- Fixed outer half of a robot joint's output bearing, and the pilot by which the joint sits in its host. 1,500 a year.
- Datum: back face, positive forward; angles from one host bolt.
- Rollers: 36 of 4 x 3.9 mm, crossed in turn at 45°, on a 62.5 mm circle 6.5 mm forward. The inner ring is 62 mm across.
- Host: 80 mm h5 pilot; twelve M3 bolts pass through on a 74 mm circle.
- Behind: a steel rim, and a cover whose 79.99 mm skirt presses over the first 2.3 mm. Four M2.5 screws enter 4 mm on the 74 mm circle, from 15°; a 2 mm dowel enters 1.9 mm at 75°.
- Seals: front, 68.5 x 4 mm, running on the inner ring; back, a rubber ring 68.1 mm across and 1.75 mm thick, to be squeezed by 0.35 mm.
- A turning flange begins 19.5 mm forward.
- Load: up to 312 N on one roller; 70 N m through the bolts.

A roller pressed with 312 N on a narrow flank needs a hard raceway, so the ring is 100Cr6, turned from bearing tube, with the raceway hardened and ground.

- The V-groove lies 6.5 mm from the back. A relief 1 mm wide at its root gives the grinding wheel room to run out.
- The ring is 16 mm wide. That holds the groove and a front seal bore 4.3 mm deep, and ends 3.5 mm short of the turning flange.
- The back recess is 1.4 mm deep, so the 1.75 mm rubber ring is squeezed by 0.35 mm when the steel faces meet.
- The bolt holes are 3.4 mm. They leave (70.6 - 68.5) / 2 = 1.05 mm to the seal bore, the thinnest wall beside them.
- The screw threads are blind and 5.2 mm deep, for screws that enter 4 mm. The dowel hole is blind too, so the front face shows only the twelve host holes.

The part in CadQuery (millimetres):

```python
"""Outer ring."""

import math
import cadquery as cq

EDGE = 0.2  # broken edge
LEAD = 0.3  # lead-in of seats and spigots
DRILL_POINT = 140
RUN_OUT = 3  # pitches of drilled hole under a blind thread
SCREWS = {
    2.5: dict(pitch=0.45),
    3: dict(hole=3.4),
}
HOST_M = 3  # the host's bolts, clearance to ISO 273 medium
HOST_HOLE = SCREWS[HOST_M]["hole"]
HOUSING_PCD, HOUSING_HOLES = 74, 12
STACK_SCREWS = 4  # from the cover behind
INPUT_M = 2.5
INPUT_SCREW_FIRST = 15
STACK_THREAD = 5.2
DOWEL_HOLE = 2.05
DOWEL_DRILL = 1.9
DOWEL_RUN_OUT = 0.6
HOUSING_DOWEL_DEPTH = 2.5
HOUSING_DOWEL_AT = 75
OUTER_D, OUTER_W, OUTER_EDGE = 80, 16, 0.4  # ground to h5, the pilot of the host and of the input cover
OUTER_BORE = 63
RACE_D, RACE_Z = 62.5, 6.5
ROLLER_D = 4
RACE_HALF = ROLLER_D / math.sqrt(2)  # from the roller's centre to the root of each groove
RELIEF_W = 1
RELIEF_OUT_D = 68.4
SEAL_D = 68.5
SEAL_DEPTH = 4.3
SEAL_STEP_D, SEAL_STEP = 66, 0.7
INNER_SEAL_D = 68.5
INNER_SEAL_DEPTH = 1.4


def turned(*corners):
    """A turned piece from half its section. A corner is (diameter, z) or (diameter, z, chamfer)."""
    points = []
    for i, (d, z, *size) in enumerate(corners):
        corner = cq.Vector(d / 2, z)
        if not size:
            points.append(corner)
            continue
        for next_d, next_z, *_ in (corners[i - 1], corners[(i + 1) % len(corners)]):
            along = (cq.Vector(next_d / 2, next_z) - corner).normalized()
            points.append(corner + along * size[0])
    return (
        cq.Workplane("XZ")
        .polyline([(p.x, p.y) for p in points])
        .close()
        .revolve(360, (0, 0), (0, 1))
    )


def point_length(d):
    return d / 2 / math.tan(math.radians(DRILL_POINT / 2))


def tap_drill(m):
    return round(m - SCREWS[m]["pitch"], 2)


def drilled_depth(m, thread):
    return thread + RUN_OUT * SCREWS[m]["pitch"]


def blind_hole(d, depth, drill, drilled):
    """A chamfered hole of d over the run-out and point of its drill, going up from z = 0."""
    return turned(
        (0, 0), (d + 2 * LEAD, 0), (d, LEAD), (d, depth),
        (drill, depth), (drill, drilled), (0, drilled + point_length(drill)),
    )


def blind_thread(m, depth):
    return blind_hole(m, depth, tap_drill(m), drilled_depth(m, depth))


def dowel_hole(depth):
    """Reamed for a slip fit."""
    return blind_hole(DOWEL_HOLE, depth, DOWEL_DRILL, depth + DOWEL_RUN_OUT)


def raceway(land_d, relief_d, z):
    """The corners of a V-groove with its relief, from the back to the front."""
    side = 1 if land_d > RACE_D else -1
    mouth = RACE_HALF - abs(land_d - RACE_D) / 2
    root_d = RACE_D + side * (2 * RACE_HALF - RELIEF_W)
    back = [(land_d, -mouth), (root_d, -RELIEF_W / 2), (relief_d, -RELIEF_W / 2)]
    return [(d, z + dz) for d, dz in back] + [(d, z - dz) for d, dz in reversed(back)]


OUTER_RACE = raceway(OUTER_BORE, RELIEF_OUT_D, RACE_Z)

seat = OUTER_W - SEAL_DEPTH
ring = turned(
    (INNER_SEAL_D, 0, EDGE), (OUTER_D, 0, LEAD), (OUTER_D, OUTER_W, OUTER_EDGE), (SEAL_D, OUTER_W, OUTER_EDGE),
    (SEAL_D, seat), (SEAL_STEP_D, seat), (SEAL_STEP_D, seat - SEAL_STEP), (OUTER_BORE, seat - SEAL_STEP, LEAD),
    *reversed(OUTER_RACE), (OUTER_BORE, INNER_SEAL_DEPTH, EDGE), (INNER_SEAL_D, INNER_SEAL_DEPTH),
)

housing_bolts = (
    cq.Workplane("XY")
    .polarArray(HOUSING_PCD / 2, 0, 360, HOUSING_HOLES)
    .circle(HOST_HOLE / 2)
    .extrude(OUTER_W)
)
thread = blind_thread(INPUT_M, STACK_THREAD).val()
input_screws = (
    cq.Workplane("XY")
    .polarArray(HOUSING_PCD / 2, INPUT_SCREW_FIRST, 360, STACK_SCREWS)
    .eachpoint(lambda loc: thread.moved(loc))
)
housing_dowel = (
    dowel_hole(HOUSING_DOWEL_DEPTH)
    .translate((HOUSING_PCD / 2, 0, 0))
    .rotate((0, 0, 0), (0, 0, 1), HOUSING_DOWEL_AT)
)

result = ring.cut(housing_bolts).cut(input_screws).cut(housing_dowel)
```
